Two of these close the ends of a servo motor's rotor, and the rotor is balanced on them by adding putty.

From the shaft's centre outward: the seat is 45.04 mm across; the steel core is 82 mm, with eight 8 mm holes on a 61 mm circle; magnets of alternating polarity reach 90 mm and a band 90.6 mm. The stator's bore is 92 mm. At the front, 6 mm lies between the core's end and a 50 mm collar on the shaft. At the rear the seat runs 8 mm past the core.

The rotor turns at up to 2,000 rpm and may run 100 K above room temperature. The plates must not slip or disturb the magnets' field. 6,000 a year.

A steel plate would lie across the ends of north and south magnets and short part of their flux. Aluminium 6061-T6 does not, and it turns easily from tube.

Aluminium grows more than the shaft, by about 45 × 11.6e-6 × 100 = 0.05 mm when hot. The bore is 44.95 0/-0.025, at least 0.09 mm tight when cold, so the plate still grips.

It is 6 mm thick to fill the gap at the collar. At 88 mm outside it covers 3 mm of the magnets' 4 mm thickness and stays 2 mm clear of the stator's bore.

Twelve 5 mm holes on a 74 mm circle take the putty. Where they line up with the core's own holes, the two only meet edge to edge, so steel closes each one from behind.

The model, in CadQuery:

```python
"""Balance plate."""

import cadquery as cq

LEAD_IN = 0.5
BALANCE_D, BALANCE_T, BALANCE_PCD, BALANCE_HOLE_D, BALANCE_HOLES = 88, 6, 74, 5, 12
BALANCE_BORE = 44.95  # still tight on the shaft when the rotor is hot


plate = (
    cq.Workplane("XY")
    .circle(BALANCE_D / 2)
    .circle(BALANCE_BORE / 2)
    .extrude(BALANCE_T)
    .edges("%CIRCLE")
    .chamfer(LEAD_IN)
    .faces(">Z")
    .workplane()
    .polarArray(BALANCE_PCD / 2, 0, 360, BALANCE_HOLES)
    .hole(BALANCE_HOLE_D)  # take the balancing putty
)

result = plate
```
